Design the spindle that turns the hob of a gear hobbing machine at 25 to 120 rpm with 780 N m, in cutting oil and iron chips, for 30 machines a year. Measured back from its nose face, it carries a 90 mm lip seal at 13 to 25 mm, taper roller bearings of 70 mm bore at 27 to 52 and 466 to 491 mm, a worm wheel of 70 mm bore on a 20 × 12 × 70 mm key centred at 340 mm, a 14 mm long seal ring behind the rear bearing, an M70 × 2 lock nut with tab washer from 505 mm, and a flywheel of 60 mm bore on an 18 × 11 × 50 mm key, between a shoulder at 538 mm and an M50 × 1.5 nut beyond 600 mm. The nose takes a Morse 5 arbor with a 129.5 mm shank, driven by two 12 mm pins on a 68 mm circle and held by an M20 drawbar whose nut bears on the rear end at 627 mm.

Bearings, worm wheel and flywheel go on from behind, so the diameters step down that way: 90, 70, 60 and 50 mm. The step from 90 to 70 mm is the shoulder for the front bearing.

The 90 mm nose is both the seal's track and the room for the drive pins. Their 12.2 mm holes, 13 mm deep, lie between the socket and the outside with 5 to 6 mm of wall each way. Each pin carries 780 / 0.068 = 11.5 kN, so the taper doesn't have to drive by friction.

The Morse 5 socket is 135 mm deep, 5.5 mm more than the shank, so the arbor seats on its taper. A 22 mm bore passes the drawbar.

At the wheel's key seat a 55 mm circle of sound metal remains. Torsion there is 16 × 780 × 0.055 / (π × (0.055⁴ − 0.022⁴)) = 25 MPa.

It is turned from 16MnCr5, gun-drilled, and case-hardened at the nose, where arbors are changed and the seal rubs. Socket and journals are ground.

The model, in CadQuery:

```python
"""Hob spindle, along z: the nose face is at z = -95 and the rear end at z = -722."""

import cadquery as cq

DRIVE_Y = -435  # middle of the worm wheel and its key seat
MAIN_BEARING_Y = (-228, -108)
NOSE_AT = -95
REAR_BEARING_Y = -600
FLYWHEEL_Y = (-698, -633)
HOB_Y = (-70, 155)
MT5 = 44.399
MT5_TAPER = 0.0526
DRIVE_PINS = (12, 36, 68)
SPINDLE_D = 70
FLYWHEEL_BORE = 60
SPINDLE_THREAD = (50, 1.5)
DRAWBAR_D = 20
SPINDLE_SEAL = (90, 110, 12)
SEAL_RING_L = 14
KEYS = {60: (18, 11, 7, 4.4), 70: (20, 12, 7.5, 4.9)}  # DIN 6885: wide, high, deep in shaft and in hub
TAB_WASHERS = {70: (85, 92, 1.5, 8, 31.5)}  # DIN 5406 MB 14: ring, nut, thick, inner tab wide, floor of its slot from the axis
SLIP = 0.02
CLEARANCE = {4: 4.5, 5: 5.5, 6: 6.6, 8: 9, 10: 11, 12: 13.5, 16: 17.5, 20: 22}


def stepped(start, steps, bore, edge=1, lead=0.5):
    """Rising diameters (d, up to z) from start on, with a chamfer at both ends and a lead-in at each shoulder."""
    points, begin = [(bore / 2, start)], start
    for k, (d, end) in enumerate(steps):
        first = lead if k else edge
        points += [(d / 2 - first, begin), (d / 2, begin + first)]
        if k < len(steps) - 1:
            points.append((d / 2, end))
        else:
            points += [(d / 2, end - edge), (d / 2 - edge, end), (bore / 2, end)]
        begin = end
    return cq.Workplane("XZ").polyline(points).close().revolve(360, (0, 0), (0, 1))


def key_seat(d, z, long):
    wide, high, deep, _ = KEYS[d]
    return cq.Workplane("YZ", origin=(d / 2 - deep, 0, z)).slot2D(long, wide, 90).extrude(high)


def tab_slot(d, ends):
    """For a tab washer, across the thread of a lock nut."""
    wide, floor = TAB_WASHERS[d][3:]
    return (
        cq.Workplane("YZ", origin=(floor, 0, sum(ends) / 2))
        .rect(wide, abs(ends[1] - ends[0]))
        .extrude(d - floor)
        .edges("|X")
        .fillet(wide / 2 - 0.5)
    )


DRIVE_PIN_SPOTS = [(0, -DRIVE_PINS[2] / 2), (0, DRIVE_PINS[2] / 2)]
SPINDLE_END = FLYWHEEL_Y[0] - 24
SOCKET_L = 135

spindle = stepped(
    SPINDLE_END,
    [
        (SPINDLE_THREAD[0], FLYWHEEL_Y[0] + 3),
        (FLYWHEEL_BORE - SLIP, FLYWHEEL_Y[1]),
        (SPINDLE_D, MAIN_BEARING_Y[1] - SEAL_RING_L),
        (SPINDLE_SEAL[0], NOSE_AT),
    ],
    CLEARANCE[DRAWBAR_D],
)

# MT5 socket
socket = (
    cq.Workplane("XZ")
    .polyline([
        (0, NOSE_AT),
        (MT5 / 2, NOSE_AT),
        ((MT5 - MT5_TAPER * SOCKET_L) / 2, NOSE_AT - SOCKET_L),
        (0, NOSE_AT - SOCKET_L),
    ])
    .close()
    .revolve(360, (0, 0), (0, 1))
)

pin_floor = HOB_Y[0] - DRIVE_PINS[1] - 2
pin_holes = (
    cq.Workplane("XY", origin=(0, 0, pin_floor))
    .pushPoints(DRIVE_PIN_SPOTS)
    .circle((DRIVE_PINS[0] + 0.2) / 2)
    .extrude(NOSE_AT - pin_floor)
)

result = (
    spindle
    .cut(socket)
    .cut(pin_holes)
    .cut(key_seat(SPINDLE_D, DRIVE_Y, 70))
    .cut(key_seat(FLYWHEEL_BORE, sum(FLYWHEEL_Y) / 2, 50))
    .cut(tab_slot(SPINDLE_D, (FLYWHEEL_Y[1] - 5, REAR_BEARING_Y + 5)))
)
```
